- Runs inside a tension spring that balances a robot's arm, and together with a tube holds the coils if the spring breaks.
- Datum: floor of a recess, 18.2 mm wide and 3 mm deep, in the inner face of the plug at the spring's foot. The plug's M12 thread starts there, and is free for 19 mm.
- The plug at the other end has the same recess, whose floor moves between 519 and 770 mm from the datum. Fixed in it is a tube, 480 mm long, reaching back toward the datum, with a plain polymer bush in its open end: 12.1 mm bore, 25 long.
- The rod slides in the bush at every cycle, without grease, in dusty air.
- It must never leave the tube or strike the far plug.
- Two springs in each robot: 300 a year.

Bush and thread both ask for 12 mm, so the rod is 12 mm bright bar used at its drawn size. It is sawn to length and threaded at one end, with no turning along its length. Stainless 304 keeps a smooth surface without a coating that the bush would wear through.

It reaches 480 mm from the datum. With the spring at its shortest that leaves 39 mm to the far plug. At the longest the tube's mouth is 770 − 480 = 290 mm away, so 190 mm of rod is still inside and a broken spring stays in line.

The thread is 16 mm long, 1.3 times its diameter, and ends 3 mm before whatever is screwed in from the plug's other side. There is no shoulder or nut to tighten against, and after nine turns a loose rod would be out of the plug and no longer hold a broken spring. So the thread is set in medium thread locker, on clean, dry threads, and with activator, because the locker sets slowly on stainless steel.

CAD program (CadQuery, mm):

```python
"""Guide rod."""

import cadquery as cq

LEAD_IN = 0.5
GUIDE_D = 12
GUIDE_L = 480
GUIDE_THREAD = 16  # M12, set in medium thread locker with activator

result = (
    cq.Workplane("XY", origin=(0, 0, -GUIDE_THREAD))
    .circle(GUIDE_D / 2)
    .extrude(GUIDE_THREAD + GUIDE_L)
    .faces("<Z or >Z")
    .edges()
    .chamfer(LEAD_IN)
)
```
